For hard ground, the foot of a diver's camera stand needs a point that bites into rock and rubble. It sits in an acetal shoe and must be replaceable when it wears.

Datum is the shoe's outer face. The shoe has a 9.1 mm bore, 12 mm deep, followed by an M6 thread 16 mm deep on the same axis. The point has to stand clear of the shoe, and there is no limit on its length from other parts. Assume 150 N sideways at the tip. It must come out with a simple tool even when sand has packed round it. The rig stays in sea water for hours. 35 a year.

Sea water and wear on rock rule out a plain steel or plastic point, so it is turned from 316 stainless and passivated.

The point stands 26 mm out of the shoe. Its outer half tapers from 9 mm to a 2 mm tip. Sideways load gives 150 N × 26 mm = 3.9 N m at the shoe's face. A 4.6 mm thread core alone would see about 400 MPa there and bend. So a full 9 mm shank goes 12 mm into the bore and takes the bending, at 54 MPa, while the M6 stud behind it only holds the spike in. The stud is 14 mm long with a 2 mm relief at the shoulder, so the shank seats fully.

A 2.5 mm cross hole, 9 mm from the shoe, takes a tommy bar. Stress at the hole stays near 67 MPa.

The part in OpenSCAD (millimetres):

```openscad
// Foot spike. z = 0 where it leaves the shoe.

$fn = 96;
eps = 0.01;

SPIKE_D = 9;
SPIKE_L = 26;
TOMMY = 2.5;
TOMMY_AT = 9;
// the shank takes the bending in its bore, and the stud only holds it in
SPIKE_SUNK = 12;
SPIKE_STUD = 14;

seat = -SPIKE_SUNK;
end = -SPIKE_SUNK - SPIKE_STUD;

// The half section of a turned piece, from [diameter, z] pairs.
module contour(points) {
    polygon([for (p = points) [p[0] / 2, p[1]]]);
}

module spike() {
    difference() {
        rotate_extrude()
            contour([
                [0, end],
                [4.6, end],
                [6, end + 0.7],
                [6, seat - 2],
                [4.6, seat - 2],
                [4.6, seat],
                [SPIKE_D, seat],
                [SPIKE_D, SPIKE_L / 2],
                [2, SPIKE_L],
                [0, SPIKE_L]
            ]);

        // for a tommy bar
        translate([0, 0, TOMMY_AT])
            rotate([90, 0, 0])
                cylinder(d = TOMMY, h = SPIKE_D + 2 * eps, center = true);
    }
}

spike();
```
